- Closes a suction duct at 3,800 Pa below ambient and feeds a fan above. Warm, damp air; 60,000 a year.
- Datum: its underside, fan axis at the origin; mm. The duct repeats after a half turn.
- Duct rim: 1.5 thick, 2 below datum, with a 3 x 3 foam gasket centred on it. Edge straight at y = 32 from x = 74 to -10, then an S-bend in to y = 17.5; ends hollowed at radius 22.6 about (74, 0).
- Bosses at datum height: ±(76, 37.5), ±(48, -23); shared with the fan's hood: ±(31, 37.5), ±(38.5, -23). Pegs 2.4 across: ±(52, 36.5).
- Hood on top: spirals of radius 37 to 41.5, chutes 43 wide to y = ±55.5.
- Impeller's inlet collar: radii 14.6 to 16.1, lower end 2.8 up; underside of the shroud round it 4 up.
- Sensor tube, 5 outside: (-50, -21), lower end 1.2 up.
- Circuit board 11 up, screws (-49, 15), (-41.5, -26).

A flat plate is enough for the pressure: as a strip 60 mm wide and 2 mm thick it sees about 3 MPa. The harder demand is the spinning inlet collar, which needs a narrow gap that stays narrow. That is why I choose glass-filled PBT, which takes up little water and keeps its size when warm.

A neck with a 25 mm bore rises inside the collar, and a low ring stands outside it. Both keep about 0.6 mm away, so air leaking back has to turn twice.

Below, two lips form a groove for the gasket. Plate and rim squeeze it from 3 to 2 mm, and the lips reach 1 mm past the rim so that it cannot be sucked inward.

One peg enters a hole and the other a slot, so they locate the cover without fighting each other. A 1.2 mm rim on top centres the hood and holds water in. The tube's socket and two board posts are moulded on, which saves separate parts.

CAD program (CadQuery, mm):

```python
"""Duct cover. Its underside, the brief's datum, lies at z = 37 here."""

import math
import cadquery as cq

DRAFT = 0.7
BOSS_D = 5.8
PILOT = 2.3
WIDE_CLEAR = 3.5
DISC_X = 74
LUG_R = 3.4
PEG_D = 2.4
DUCT_R = 32
DUCT_HOLLOW = 22.6
DUCT_SIDE = 17.5
DUCT_STEP = (10, 10)
DUCT_WALL = 1.8
COVER_Z, COVER_T, GASKET_W, GASKET_T, GASKET_PLAY, GASKET_LIP = 37, 2, 3, 3, 0.1, 1.2
COVER_TOP = COVER_Z + COVER_T
GASKET_OUT = (DUCT_WALL - GASKET_W) / 2  # the gasket lies centred on the duct's wall, which squeezes it by a third
COVER_EDGE = GASKET_OUT - GASKET_PLAY - GASKET_LIP
HALF_COVER_SCREWS, HALF_HOOD_SCREWS, COVER_PEG = [(76, 37.5), (48, -23)], [(31, 37.5), (38.5, -23)], (52, 36.5)
NECK_D, NECK_TOP, LABYRINTH = 25, 42.3, (16.7, 17.9, 40.5)
VOLUTE_R = (37, 41.5)
CHUTE_X = 21.5
CHUTE_Y = (39, 55.5)
HOOD_WALL = 1.8
MAIN_Z = 48
WAIST_POSTS = [(-49, 15), (-41.5, -26)]
TAP_AT, TUBE, TUBE_Z = (-50, -21), (5, 3, 6), 38.2  # the duct's pressure tap; its tube's outside, bore and length


def tan(degrees):
    return math.tan(math.radians(degrees))


def polar(radius, angle, x=0, y=0):
    return x + radius * math.cos(math.radians(angle)), y + radius * math.sin(math.radians(angle))


def both(points):  # the duct and the fan's room repeat after a half turn
    return [(s * x, s * y) for s in (1, -1) for x, y in points]


def rods(points, d, z0, z1):
    return cq.Workplane("XY", origin=(0, 0, z0)).pushPoints(points).circle(d / 2).extrude(z1 - z0)


def post(x, y, d, root, tip):
    """A drafted round boss or core pin, d across at its tip."""
    height = abs(tip - root)
    return cq.Workplane(obj=cq.Solid.makeCone(
        d / 2 + height * tan(DRAFT), d / 2, height, cq.Vector(x, y, root), cq.Vector(0, 0, tip - root)))


def pilot(x, y, d, mouth, floor):
    """The cored hole for a thread-forming screw."""
    return post(x, y, d + 0.1 - abs(floor - mouth) * tan(DRAFT), mouth, floor)


def turned(points):
    """An (r, z) outline revolved about the upright."""
    return cq.Workplane("XZ").polyline(points).close().revolve(360, (0, 0, 0), (0, 1, 0))


def plate(z0, z1, *outlines):
    """A plate within an outline, or a low wall between two."""
    return cq.Workplane("XY").newObject(list(outlines)).toPending().extrude(z1 - z0).translate((0, 0, z0))


def blended(wire, radius, points):
    """The outline with its corners at these points rounded."""
    return wire.fillet2D(radius, [v for v in wire.Vertices() if any(math.dist((v.X, v.Y), p) < 0.01 for p in points)])


def lug(point, toward):
    """An ear round a screw or peg, which runs on toward a point of its piece."""
    angle = math.degrees(math.atan2(toward[1] - point[1], toward[0] - point[0]))
    return (
        cq.Workplane("XY", origin=(*polar(3, angle, *point), COVER_Z))
        .slot2D(6 + 2 * LUG_R, 2 * LUG_R, angle)
        .extrude(COVER_T)
    )


def duct(inset=0):
    """The duct in plan: hollowed at both ends, with an S-bend on each side; inset draws the outline inward."""
    (x, bend), end, middle = DUCT_STEP, (DUCT_R - DUCT_HOLLOW) / 2, (DUCT_R + DUCT_HOLLOW) / 2
    step, low = math.degrees(math.acos(1 - (DUCT_R - DUCT_SIDE) / 2 / bend)), math.degrees(math.asin((DUCT_SIDE - end) / middle))
    half = [((x, bend - DUCT_R), bend - inset, -90, step - 90), ((x + polar(2 * bend, step)[1], -bend - DUCT_SIDE), bend + inset, step + 90, 90),
            (polar(middle, 180 + low, DISC_X), end - inset, -90, low), ((DISC_X, 0), DUCT_HOLLOW + inset, 180 + low, 90), ((DISC_X, middle), end - inset, -90, 90)]
    points = both([polar(r, a, *c) for c, r, a0, a1 in half for a in (a0, (a0 + a1) / 2, a1)])
    last = points[0]
    outline = cq.Workplane("XY").moveTo(*last)
    for start, via, stop in zip(points[::3], points[1::3], points[2::3]):
        if math.dist(last, start) > 1:
            outline = outline.lineTo(*start)
        outline = outline.threePointArc(via, stop)
        last = stop
    return outline.close().val()


def volute(more):
    """The fan's room in plan: two spirals, each from a tongue to a chute."""
    tongue, mouth = ((CHUTE_X, s * math.sqrt(r ** 2 - CHUTE_X ** 2)) for s, r in zip((-1, 1), VOLUTE_R))
    ends = [(CHUTE_X, CHUTE_Y[1]), (-CHUTE_X, CHUTE_Y[1])]
    p = both([tongue, (sum(VOLUTE_R) / 2, 0), mouth, *ends])
    outline = (
        cq.Workplane("XY")
        .moveTo(*p[0]).threePointArc(p[1], p[2]).lineTo(*p[3]).lineTo(*p[4])
        .lineTo(*p[5]).threePointArc(p[6], p[7]).lineTo(*p[8]).lineTo(*p[9])
        .close()
        .val()
    )
    return blended(blended(outline, 6, both(ends)), 3, both([tongue, mouth])).offset2D(more)[0]


def pin_seat(x, y, d, mouth, floor):
    """A plain seat with a lead-in."""
    lead_in = math.copysign(0.3, floor - mouth)
    return turned([(0, mouth), (d / 2 + 0.3, mouth), (d / 2, mouth + lead_in), (d / 2, floor), (0, floor)]).translate((x, y, 0))


def peg_holes(pegs, z):
    """A hole for the first peg and a slot for the second."""
    (x0, y0), (x1, y1) = pegs
    slot = (
        cq.Workplane("XY", origin=(x1, y1, z))
        .slot2D(1 + PEG_D + 0.06, PEG_D + 0.06, math.degrees(math.atan2(y1 - y0, x1 - x0)))
        .extrude(COVER_T)
    )
    return [rods([(x0, y0)], PEG_D + 0.06, z, z + COVER_T), slot]


COVER_SCREWS, HOOD_SCREWS, COVER_PEGS = both(HALF_COVER_SCREWS), both(HALF_HOOD_SCREWS), both([COVER_PEG])

groove = GASKET_OUT - GASKET_PLAY, GASKET_OUT + GASKET_W + GASKET_PLAY
cover = plate(COVER_Z, COVER_TOP, duct(COVER_EDGE)).union(plate(COVER_Z, COVER_TOP, volute(HOOD_WALL)))
for p in COVER_SCREWS + COVER_PEGS:
    cover = cover.union(lug(p, (p[0] * 0.9, 0)))
for p in HOOD_SCREWS:
    cover = cover.union(lug(p, (0, 0)))
for inset in (COVER_EDGE, groove[1]):  # the gasket's groove
    cover = cover.union(plate(COVER_Z - GASKET_T, COVER_Z, duct(inset), duct(inset + GASKET_LIP)))
cover = cover.union(plate(COVER_TOP, COVER_TOP + 1.2, volute(-0.15), volute(-1.35)))  # centres the hood and keeps water in it

inner, outer, crest = LABYRINTH
cover = cover.union(post(0, 0, NECK_D + 3, COVER_TOP, NECK_TOP))
cover = cover.union(cq.Workplane("XY", origin=(0, 0, COVER_TOP)).circle(outer).circle(inner).extrude(crest - COVER_TOP))
cover = cover.union(post(*TAP_AT, TUBE[0] + 3, COVER_TOP, TUBE_Z + 4))
for x, y in WAIST_POSTS:
    cover = cover.union(post(x, y, BOSS_D, COVER_TOP, MAIN_Z))

neck = turned([(0, COVER_Z), (NECK_D / 2 + 1.4, COVER_Z), (NECK_D / 2 + 0.1, COVER_Z + 1.3), (NECK_D / 2, NECK_TOP), (0, NECK_TOP)])
holes = [neck, pin_seat(*TAP_AT, TUBE[0] - 0.2, TUBE_Z + 4, TUBE_Z), rods([TAP_AT], 1.2, COVER_Z, TUBE_Z)] + peg_holes(COVER_PEGS, COVER_Z)
holes += [rods(COVER_SCREWS + HOOD_SCREWS, WIDE_CLEAR, COVER_Z, COVER_TOP)]
for hole in holes + [pilot(x, y, PILOT, MAIN_Z, COVER_TOP - 0.5) for x, y in WAIST_POSTS]:
    cover = cover.cut(hole)

result = cover
```
